This shell closes a toy robot's trunk from behind and docks its motor module. Heights are from the floor, X from the middle, depth backward from the joint with the front shell.

Requirements:
- The module slides down along an upright axis at depth 48. Its flat sides are at X ±17 and its near side at depth 24.
- A sprung stud on each flat, 4.6 mm wide and 6 mm long at its root, reaches X ±18 at height 265.5, depth 32. It must hold the module, yet let it slide out by hand.
- Speaker, 27 mm across, at height 269; it must be heard with the module docked.
- Three button cells, 11.6 × 5.4 mm, with 5.6 mm for contacts, behind a cover that needs a tool.
- The head's lug, 7 mm wide, reaches 17 mm from the neck's axis at heights 288.2 to 290.3. It must stop at 45° each way under 0.34 N m.
- Head and arm journals of 13.7 and 15 mm lie half in this shell, at height 295 and at X ±53, height 284. Flanges of 17 and 18.6 mm keep head and arms in, and 11 × 2 mm rubber rings rub in this shell to hold their pose.
- Six 2.6 × 8 mm screws go through this shell into the front one, at X ±32, height 285; X ±38, height 254; and X ±21, height 224.
- The trunk stands on the pelvis and hooks under its top wall, which lies at heights 207 to 209 and is open to X ±24.3 and depth 9.2 for the hooks. The gear case stands through it to height 211.4, within X ±17 and depth 16.
- 60,000 a year.

The module decides this shell. Two cheeks stand out from the back, about 17.2 mm from the middle at the studs, and flare at the top to lead them in. Each has a 4.9 × 5.8 mm window that a stud snaps into. The windows lie across the mould's pull, so they take the two side cores; everything else draws straight in ABS.

The docked module covers the slots behind the speaker, so louvres beside it, from X ±25 outward, let the sound out.

The cells lie crosswise in a bay 21.8 mm long. Its cover ends at depth 23.4, 0.6 mm short of the module. A brass insert takes the cover's screw, so the thread survives many changes of cells.

Two 2.4 mm ribs stop the head's lug. At 45° its corner touches 9.5 mm behind the neck's axis, so 0.34 N m gives 36 N. The ribs join both the back and the top wall.

CAD program (CadQuery, mm):

```python
"""Torso back. Y is the height above the floor; depth is drawn along +Z, and the last line mirrors the shell, so that it ends along -Z."""

import math
from itertools import accumulate
import cadquery as cq

WALL = 2.0
RIB = 1.2
DRAFT = 1.0  # degrees, on walls
CORE_DRAFT = 0.6  # degrees, on ribs, bosses and bores
PLAY = 0.3  # on the diameter of a moulded bearing
GAP = 0.2  # between moulded faces that pass each other
SNUG = 0.02
DEEP = 80  # beyond every shell
CLEAR_D = 2.9
BOSS_D = 5.0
WELL_D = 5.6
SPIGOT = 1.0
SEAT = SPIGOT + 1.6  # a shell screw's head bears this far from the parting
NECK_Z = 295
SHOULDER_Z, SHOULDER_X = 284, 53
NECK_RANGE = 45
DOCK_Y, DOCK_Z = 48, 204.5  # the docked module's axis, and its lower end
RING_GROOVE = 2.6
PIVOT_D = 13.7
PIVOT_LONG = 4.4
PIVOT_FLANGE = 17
PIVOT_END = 7
SHOULDER_D, SHOULDER_FLANGE, SHOULDER_RING = 15, 18.6, 9.1
SHOULDER_END = SHOULDER_RING + RING_GROOVE / 2 + 1.3
NECK_LUG, NECK_LUG_WIDE, NECK_STOP = 17, 7, 2.4
WAIST_Z, BACK_H = 209.2, 23
TORSO_SCREWS = [(side * x, z) for x, z in ((32, 285), (38, 254), (21, 224)) for side in (-1, 1)]
SPEAKER_AT, SPEAKER_D, SPEAKER_H = (0, 269), 27, 19
CHEEK_X, CHEEK_H = 17.2, 57  # the dock's cheeks
COIN_D, COIN_HIGH = 11.6, 5.4  # AG13, LR44
LEAF_THICK = 0.3
LEAF_TAG = 3
PLUS_REACH, MINUS_REACH = 1.65, 3.95  # from the bay's ends to the cells; the spring at the minus end is 7.5 long when free
DOOR_THICK, DOOR_LAP, DOOR_TAB, DOOR_SINK, DOOR_SLIDE = 1.6, 1.4, 9, 2.3, 2
INSERT_D, INSERT_LONG, INSERT_BOSS = 3.5, 4, 6.4
BAY_FLOOR = 1.4
COIN_BAY = (COIN_D + 0.6, 3 * COIN_HIGH + PLUS_REACH + MINUS_REACH, COIN_D + 0.6)  # wide, long, deep
COIN_BAY_Z, COIN_DOOR_H = 240, 23.4
PELVIS_TOP = 209
STUD_AT = (-16, 61)
STUD_WIDE = 4.6
STUD_LONG = 6
STUD_RAMP = 35
BAY_TOP = 17


def slope(degrees):
    return math.tan(math.radians(degrees))


def polar(radius, degrees, centre=(0, 0)):
    return (centre[0] + radius * math.cos(math.radians(degrees)), centre[1] + radius * math.sin(math.radians(degrees)))


def flipped(points):
    return tuple((-x, y) for x, y in reversed(points))


def whole(half):
    """A symmetric outline from its right half."""
    return (*half, *(p for p in flipped(half) if p[0]))


def paired(*outlines):
    return [*outlines, *map(flipped, outlines)]


def oblong(x0, x1, y0, y1):
    return ((x0, y0), (x1, y0), (x1, y1), (x0, y1))


def inset(points, by):
    """The outline with each side moved in by that much."""
    way = math.copysign(1, sum(a[0] * b[1] - b[0] * a[1] for a, b in zip(points, (*points[1:], points[0]))))
    moved = []
    for before, here, after in zip((points[-1], *points), points, (*points[1:], points[0])):
        n, m = (cq.Vector(a[1] - b[1], b[0] - a[0]).normalized() * way for a, b in ((before, here), (here, after)))
        moved.append((cq.Vector(*here) + (n + m) * (by / (1 + n.dot(m)))).toTuple()[:2])
    return tuple(moved)


def prism(points, z0, z1, draft):
    """The outline at z0, drawn to z1; it narrows by the draft, or widens by a negative one."""
    low = [(x, y, z0) for x, y in points]
    high = [(x, y, z1) for x, y in inset(points, abs(z1 - z0) * slope(draft))]
    sides = [(low[k - 1], low[k], high[k], high[k - 1]) for k in range(len(low))]
    faces = [cq.Face.makeFromWires(cq.Wire.makePolygon(corners, close=True)) for corners in (low, high, *sides)]
    return cq.Solid.makeSolid(cq.Shell.makeShell(faces)).fix()


def post(at, d, z0, z1, draft=0.0):
    """A round post or hole along Z, d across at z0; it narrows to z1 by the draft."""
    base, way, long = cq.Vector(*at, z0), cq.Vector(0, 0, math.copysign(1, z1 - z0)), abs(z1 - z0)
    if draft:
        return cq.Solid.makeCone(d / 2, d / 2 - long * slope(draft), long, base, way)
    return cq.Solid.makeCylinder(d / 2, long, base, way)


def across(profile, x0, x1, draft):
    """An outline of (y, z) points drawn along X."""
    return prism(profile, x0, x1, draft).moved(cq.Location(cq.Plane.named("YZ")))


def notch(outline, high):
    """A gap in a rim or rib, open toward the parting."""
    return prism(outline, -2, high, DRAFT)


def curve_through(rows, count=240):
    """Fine rows on curves that pass through the given ones and never overshoot them."""
    steps = [math.hypot(b[0] - a[0], max(abs(v - u) for u, v in zip(a[1:4], b[1:4]))) for a, b in zip(rows, rows[1:])]
    rates = [[(v - u) / h for u, v in zip(a, b)] for a, b, h in zip(rows, rows[1:], steps)]
    slopes = [rates[0], *([2 * p * q / (p + q) if p * q > 0 else 0 for p, q in zip(a, b)] for a, b in zip(rates, rates[1:])), rates[-1]]
    starts, fine = [0, *accumulate(steps)], []
    for i in range(count + 1):
        s = starts[-1] * i / count
        k = max(j for j in range(len(steps)) if starts[j] <= s)
        t, h = (s - starts[k]) / steps[k], steps[k]
        fine.append([(1 + 2 * t) * (1 - t) ** 2 * a + t * (1 - t) ** 2 * h * p + t * t * (3 - 2 * t) * b + t * t * (t - 1) * h * q
                     for a, b, p, q in zip(rows[k], rows[k + 1], slopes[k], slopes[k + 1])])
    return fine


def lofted(rows, wall=0.0, sections=25):
    """A smooth half body along Y through rows (y, x0, x1, height, fullness); fullness 0.55 is an ellipse, 1 nearly square."""
    fine = curve_through(rows)
    if wall:  # the outlines move square to themselves
        first, last, pick = fine[0][0], fine[-1][0], min if wall > 0 else max
        outer, fine = fine, []
        for row in outer:
            y = first + wall + (row[0] - first) * (1 - 2 * wall / (last - first))
            near = [(r, math.copysign(math.sqrt(max(wall**2 - (r[0] - y) ** 2, 0)), wall)) for r in outer if abs(r[0] - y) <= abs(wall) + 1e-6]
            fine.append([y, -pick(-r[1] - w for r, w in near), pick(r[2] - w for r, w in near), pick(r[3] - w for r, w in near), row[4]])
    wires, foot = [], -0.5 if wall else 0
    for k in range(sections):
        y, x0, x1, high, full = fine[k * (len(fine) - 1) // (sections - 1)]
        lean, rise = slope(1.5) * (1 - 2 * k / (sections - 1)), 3 * full * (high - foot)
        points = [cq.Vector(x0, y, foot), cq.Vector((x0 + x1) / 2, y + lean * (high - foot), high), cq.Vector(x1, y, foot)]
        ways = [cq.Vector(slope(2), lean, 1) * rise, cq.Vector(1.5 * full * (x1 - x0), 0, 0), cq.Vector(slope(2), -lean, -1) * rise]
        wires.append(cq.Wire.assembleEdges([
            cq.Edge.makeSpline(points, ways, parameters=[0, 1, 2], scale=False),
            cq.Edge.makeLine(points[2], points[0]),
        ]))
    return cq.Solid.makeLoft(wires)


def column(outline, z0, z1, draft):
    """A prism with draft, which has its outline halfway up."""
    return prism(inset(outline, -(z1 - z0) / 2 * slope(draft)), z0, z1, draft)


def raised(rows, outlines, high):
    """Panels that stand that high on a skin."""
    skin = lofted(rows, -high)
    return [s for outline in outlines for s in skin.intersect(column(outline, 0, BACK_H + 3.5, CORE_DRAFT)).Solids()]


def windows(outlines, level):
    """Openings that have their outlines at that level, and widen outward."""
    return [column(outline, level - 40, level + 40, -CORE_DRAFT) for outline in outlines]


def well_walls(spots):
    return [post(at, WELL_D + 2 * RIB, -1, DEEP, -CORE_DRAFT) for at in spots]


def wells(spots):
    """Pockets for the screws' heads, with a socket for the other half's spigot."""
    socket, clear, well = (BOSS_D - 0.2) / 2, CLEAR_D / 2, WELL_D / 2
    profile = [(0, -1), (socket + 0.3, -1), (socket + 0.3, 0), (socket, 0.3), (socket, SPIGOT), (clear, SPIGOT), (clear, SEAT), (well, SEAT), (well + DEEP * slope(CORE_DRAFT), DEEP), (0, DEEP)]
    pocket = cq.Workplane("XZ").polyline(profile).close().revolve(360, (0, 0, 0), (0, 1, 0))
    return [pocket.translate((x, y, 0)).val() for x, y in spots]


def rib(x0, x1, y0, y1, foot=-1, top=DEEP):
    """A rib in a shell's hollow, that thick at its free edge."""
    return prism(oblong(x0, x1, y0, y1), foot, top, -CORE_DRAFT)


TORSO_SIDES = ((WAIST_Z, 27), (218, 29), (232, 35), (245, 43), (260, 51), (274, SHOULDER_X), (287, SHOULDER_X), (NECK_Z, 52))
BACK = [(z, -x, x, BACK_H - 2 * (z < 220), 0.9) for z, x in TORSO_SIDES]
BACK_PANELS = paired(((23, 262), (31, 262), (45, 272), (45, 279), (23, 279)), ((22, 232), (27, 232), (33, 248), (22, 256)))
BACK_LOUVRES = paired(*(oblong(25, x, z, z + 2) for x, z in ((31, 264.5), (36, 268), (40, 271.5), (40, 275))))  # the sound gets out beside the docked module


def door_outline(bay):
    wide, long = bay[0] / 2 + DOOR_LAP, bay[1] / 2
    return whole(((0, -long - DOOR_TAB), (4, -long - DOOR_TAB), (4, -long - DOOR_LAP), (wide, -long - DOOR_LAP), (wide, long - GAP), (0, long - GAP)))


def door_tab(bay):
    return oblong(-4, 4, -bay[1] / 2 - DOOR_TAB, -bay[1] / 2 - DOOR_LAP)


def door_screw(bay):
    return (0, -bay[1] / 2 - (DOOR_TAB + DOOR_LAP) / 2)


def slid(outline, bay):
    """The room for a door's outline, which slides to hook in."""
    return [(x, y - DOOR_SLIDE if y < -bay[1] / 2 - DOOR_LAP - 1e-6 else min(y, bay[1] / 2)) for x, y in inset(outline, -GAP)]


def bay_walls(bay):
    wide, long, deep = bay
    tub = prism(inset(oblong(-wide / 2, wide / 2, -long / 2, long / 2), -1.4), -BAY_FLOOR, deep + 6, -CORE_DRAFT)
    boss = (*(polar(INSERT_BOSS / 2, a, door_screw(bay)) for a in range(180, 361, 30)), (INSERT_BOSS / 2, -long / 2 - 1), (-INSERT_BOSS / 2, -long / 2 - 1))
    ledges = [prism(inset(slid(outline, bay), -1.3), z - 1.3, deep + 6, -CORE_DRAFT) for outline, z in ((door_outline(bay), deep), (door_tab(bay), deep - DOOR_SINK))]
    return [tub, *ledges, prism(boss, deep - DOOR_SINK - INSERT_LONG - 1.2, deep + 6, -CORE_DRAFT)]


def bay_hollows(bay):
    wide, long, deep = bay
    well = prism(oblong(-wide / 2, wide / 2, -long / 2, long / 2), 0, deep + 8, -CORE_DRAFT)
    recess = [prism(slid(door_outline(bay), bay), deep, deep + 8, -DRAFT), prism(slid(door_tab(bay), bay), deep - DOOR_SINK, deep + 0.5, -CORE_DRAFT)]
    catches = [prism(outline, -BAY_FLOOR - 1, deep - 0.2, CORE_DRAFT) for outline in paired(oblong(wide / 2 - 2.8, wide / 2 + 0.3, long / 2 - 1.2, long / 2 + 2))]
    thick = LEAF_THICK - SNUG
    slots = [cq.Solid.makeBox(LEAF_TAG, thick, BAY_FLOOR + 1, cq.Vector(-LEAF_TAG / 2, y, -BAY_FLOOR - 1)) for y in (long / 2 - thick, -long / 2)]
    return [well, *recess, post(door_screw(bay), INSERT_D, deep, deep - DOOR_SINK - INSERT_LONG), *catches, *slots]


COIN_BAY_AT = cq.Location((3, COIN_BAY_Z, COIN_DOOR_H - DOOR_THICK - COIN_BAY[2]), (0, 0, 1), -90)


def pivot_sleeves():
    """Where the walls are thickened round the neck and the shoulders, and the ribs that the shoulders' rings rub in."""
    wide = PIVOT_D + PLAY + 2 * WALL
    yield rib(-wide / 2, wide / 2, NECK_Z - PIVOT_LONG + 0.2, NECK_Z)
    for side in (-1, 1):
        for near, far in ((0, PIVOT_LONG - 0.2), (SHOULDER_RING - RING_GROOVE / 2, SHOULDER_RING + RING_GROOVE / 2)):
            yield rib(side * (SHOULDER_X - far), side * (SHOULDER_X - near), SHOULDER_Z - SHOULDER_D / 2 - WALL, NECK_Z)


def pivot_seats():
    """Cylinders (d, from, to) in a row on each pivot's axis."""
    neck_seat = [(PIVOT_D + PLAY, -3, PIVOT_LONG), (PIVOT_FLANGE + 0.6, PIVOT_LONG, PIVOT_END + 0.3)]
    shoulder_seat = [(SHOULDER_D + PLAY, -3, PIVOT_LONG), (SHOULDER_FLANGE + 0.6, PIVOT_LONG, PIVOT_END + 0.3), (PIVOT_D + PLAY, PIVOT_END + 0.3, SHOULDER_END + 1)]
    pivots = [(neck_seat, cq.Vector(0, NECK_Z, 0), cq.Vector(0, -1, 0))]
    pivots += [(shoulder_seat, cq.Vector(side * SHOULDER_X, SHOULDER_Z, 0), cq.Vector(-side, 0, 0)) for side in (-1, 1)]
    return [cq.Solid.makeCylinder(d / 2, far - near, origin + axis * near, axis) for seat, origin, axis in pivots for d, near, far in seat]


def waist_hooks():
    """They pass through the pelvis's top and catch under it."""
    under_top = PELVIS_TOP - WALL - 0.3
    hook = ((21.5, under_top - 2), (28.5, under_top - 2), (28.5, under_top), (24, under_top), (24, WAIST_Z + 1), (21.5, WAIST_Z + 1))
    return [prism(outline, 0, 9, CORE_DRAFT) for outline in paired(hook)]


def waist_gap():
    return notch(oblong(-19, 19, WAIST_Z - 3, WAIST_Z + 3.5), 17.6)


def latch_holes():
    """Through the dock's cheeks, for the module's studs."""
    window = [(DOCK_Z + y, DOCK_Y + x) for x, y in stud_window()]
    return [across(window, side * (CHEEK_X - 1), side * 90, -CORE_DRAFT) for side in (1, -1)]


def stud_window():
    """What a cheek leaves open round a stud."""
    (x, y), half = STUD_AT, STUD_LONG / 2 - (CHEEK_X - BAY_TOP) / slope(STUD_RAMP) + GAP
    return oblong(x - (STUD_WIDE + PLAY) / 2, x + (STUD_WIDE + PLAY) / 2, y - half, y + half)


lug_x = math.hypot(NECK_LUG, NECK_LUG_WIDE / 2) * math.sin(math.radians(NECK_RANGE) + math.atan2(NECK_LUG_WIDE / 2, NECK_LUG)) + 0.05
neck_stops = [rib(x, x + NECK_STOP, NECK_Z - PIVOT_END - 0.4, NECK_Z, 5) for x in (lug_x, -lug_x - NECK_STOP)]
speaker_wall = post(SPEAKER_AT, SPEAKER_D + 2.6, SPEAKER_H - 2.5, DEEP, -CORE_DRAFT).cut(post(SPEAKER_AT, SPEAKER_D - 2, 0, DEEP, CORE_DRAFT))
inside = [*well_walls(TORSO_SCREWS), *pivot_sleeves(), *neck_stops, *(s.moved(COIN_BAY_AT) for s in bay_walls(COIN_BAY)), *speaker_wall.Solids()]
cheek = (
    cq.Workplane("YZ")
    .polyline([(244, 10), (292, 10), (292, 46), (284, CHEEK_H), (264, CHEEK_H), (244, 28)])
    .close()
    .extrude(DEEP, both=True)
)
plan = ((CHEEK_X - 0.2, 244.5), (CHEEK_X + 2.4, 244.5), (CHEEK_X + 2.4, 272), (CHEEK_X + 3.6, 277), (CHEEK_X + 3.6, 291.5), (CHEEK_X + 1, 291.5), (CHEEK_X + 1, 277), (CHEEK_X - 0.2, 272))  # they flare, to lead the studs in
slots = [oblong(-half, half, SPEAKER_AT[1] + y - 0.8, SPEAKER_AT[1] + y + 0.8) for y, half in ((-8, 7), (-4, 10), (0, 11), (4, 10), (8, 7))]

torso = lofted(BACK).fuse(*waist_hooks()).clean()
torso = torso.fuse(*(cheek.intersect(cq.Workplane(obj=prism(outline, 15, DEEP, 0.55))).val() for outline in paired(plan))).clean()
torso = torso.fuse(*raised(BACK, BACK_PANELS, 1.2)).clean()
# the hollow, less the bosses and ribs that stand in it
torso = torso.cut(*lofted(BACK, WALL).cut(*inside).Solids()).clean()
torso = torso.cut(
    *pivot_seats(),
    waist_gap(),
    *wells(TORSO_SCREWS),
    post(SPEAKER_AT, SPEAKER_D + GAP, 10, SPEAKER_H),
    *windows(slots + BACK_LOUVRES, BACK_H),
).clean()
torso = torso.cut(*(s.moved(COIN_BAY_AT) for s in bay_hollows(COIN_BAY))).clean()
torso = torso.cut(*latch_holes()).clean()

result = cq.Workplane(obj=torso).mirror("XY")
```
